A surge arrester passes through a cabinet wall; this half carries the antenna socket and houses the gas tube. All positions are measured from the socket's rim.

- N socket: 5/8-24 UNEF-2A outside, mouth 8.53 to 8.74 mm, bore 8.03 to 8.13 mm, reference plane 9.04 to 9.19 mm deep, then a 7.0 mm line.
- Wall face at 24.5 mm, wall 1.5 to 8 mm thick, hole 16.1 mm with flats 13.7 mm apart. A 3.5 mm nut and a 0.4 mm washer clamp it with 15 N m, or 4.7 kN.
- The flanged half has an M16 x 0.75 female thread from 25.9 to 29.6 mm and a butt face at 30.8 mm. Preload and nut together put about 8 kN on it.
- An O-ring of 15.6 mm bore lies from 24.5 to 25.9 mm.
- Insulator: 7.85 mm across from 15.6 to 21.6 mm, with a 6.9 mm nose to 13.6 mm.
- Tube: 8.6 mm across from 21.7 to 30.7 mm, with a 10.52 mm collar from 24.7 to 27.7 mm that earths it.
- 10,000 a year, outdoors.

Everything here is round except the key in the wall, so the part is turned from brass C360 bar, has two flats milled, and is nickel plated.

The outer thread runs from 2.6 to 23 mm, far enough for the nut to clamp the thinnest wall. The flats are 13.5 mm apart and end at 24.7 mm, 0.2 mm past the wall's face, so their ends cannot hold the wall off the flange. A plain 15.8 mm shank carries the O-ring.

From the rear the bores step down: 10.5 mm to press and earth the tube's collar against a ledge at 24.7 mm, 8.8 mm to clear the tube, 7.8 mm to grip the insulator, then 7.0 mm. The first three open toward the joint and have lead-ins, so each piece is simply pushed in.

In tension the weakest section is the M16 spigot over the 10.5 mm bore. About 92 mm² there carries the nut's 4.7 kN at 51 MPa; the 8 kN acts only on the joint's thread.

The model, in FreeCAD:

```python
"""Socket body."""

import math

import FreeCAD as App
import Part
from FreeCAD import Vector

THREAD_D = 15.875
LINE_D = 7.0
SOCKET_MOUTH_D, SOCKET_D, SOCKET_DEPTH = 8.7, 8.1, 9.1
EDGE, FINE_EDGE = 0.3, 0.15
NOSE_D, NOSE_L = 13.6, 1.6
THREAD_AT, THREAD_END_AT = 2.6, 23
FLATS = 13.5  # for the N bulkhead cut-out, 16.1 with flats 13.7 apart
FLATS_SUNK = 0.2  # their ends lie under the flange's face, so that the panel bears on the flange
SHANK_D = 15.8
JOINT_D = 16
JOINT_AT = 30.8
LEAD_IN = 0.5
FLANGE_AT = 24.5
RECESS_L = 1.4
RECESS_AT = FLANGE_AT + RECESS_L
TUBE_L = 9
TUBE_ROOM_D = 8.8
EARTH_SEAT_D, EARTH_L = 10.5, 3  # it is pressed in, stopped and earthed by a collar round its middle
END_PLAY = 0.1
TUBE_END_AT = JOINT_AT - END_PLAY
TUBE_AT, GAP_AT = TUBE_END_AT - TUBE_L, TUBE_END_AT - TUBE_L / 2
INSULATOR_SEAT_D = 7.8
INSULATOR_SEAT_L = 6
INSULATOR_AT = TUBE_AT - END_PLAY  # the socket insulator's rear face


def seat(d, mouth, floor):
    """The outline of a bore with its lead-in."""
    return [(d + 2 * FINE_EDGE, mouth), (d, mouth + math.copysign(EDGE, floor - mouth)), (d, floor)]


SOCKET_NOSE = [(NOSE_D - 2 * EDGE, 0), (NOSE_D, EDGE), (NOSE_D, NOSE_L)]
SOCKET_THREAD = [(THREAD_D, THREAD_AT), (THREAD_D, THREAD_END_AT), (SHANK_D, THREAD_END_AT + EDGE)]
SPIGOT = [(SHANK_D, RECESS_AT), (JOINT_D, RECESS_AT + EDGE), (JOINT_D, JOINT_AT - LEAD_IN), (JOINT_D - 2 * LEAD_IN, JOINT_AT)]
SOCKET_FRONT_BORE = [(SOCKET_MOUTH_D + 2 * FINE_EDGE, 0), (SOCKET_MOUTH_D, FINE_EDGE), (SOCKET_D, SOCKET_DEPTH - 2),
                     (SOCKET_D, SOCKET_DEPTH), (LINE_D, SOCKET_DEPTH)]
SOCKET_REAR_BORE = [*seat(EARTH_SEAT_D, JOINT_AT, GAP_AT - EARTH_L / 2), *seat(TUBE_ROOM_D, GAP_AT - EARTH_L / 2, INSULATOR_AT),
                    *seat(INSULATOR_SEAT_D, INSULATOR_AT, INSULATOR_AT - INSULATOR_SEAT_L), (LINE_D, INSULATOR_AT - INSULATOR_SEAT_L)]


def turned(outline):
    """The solid of revolution of a closed (diameter, z) outline."""
    points = [Vector(d / 2, 0, z) for d, z in outline]
    face = Part.Face(Part.makePolygon(points + points[:1]))
    return face.revolve(Vector(0, 0, 0), Vector(0, 0, 1), 360)


body = turned(SOCKET_NOSE + SOCKET_THREAD + SPIGOT + SOCKET_REAR_BORE + SOCKET_FRONT_BORE[::-1])
# Two flats key the body in the panel
for x in (FLATS / 2, -FLATS / 2 - THREAD_D):
    body = body.cut(Part.makeBox(THREAD_D, THREAD_D, FLANGE_AT + FLATS_SUNK, Vector(x, -THREAD_D / 2, 0)))

result = body
Part.show(result)
```
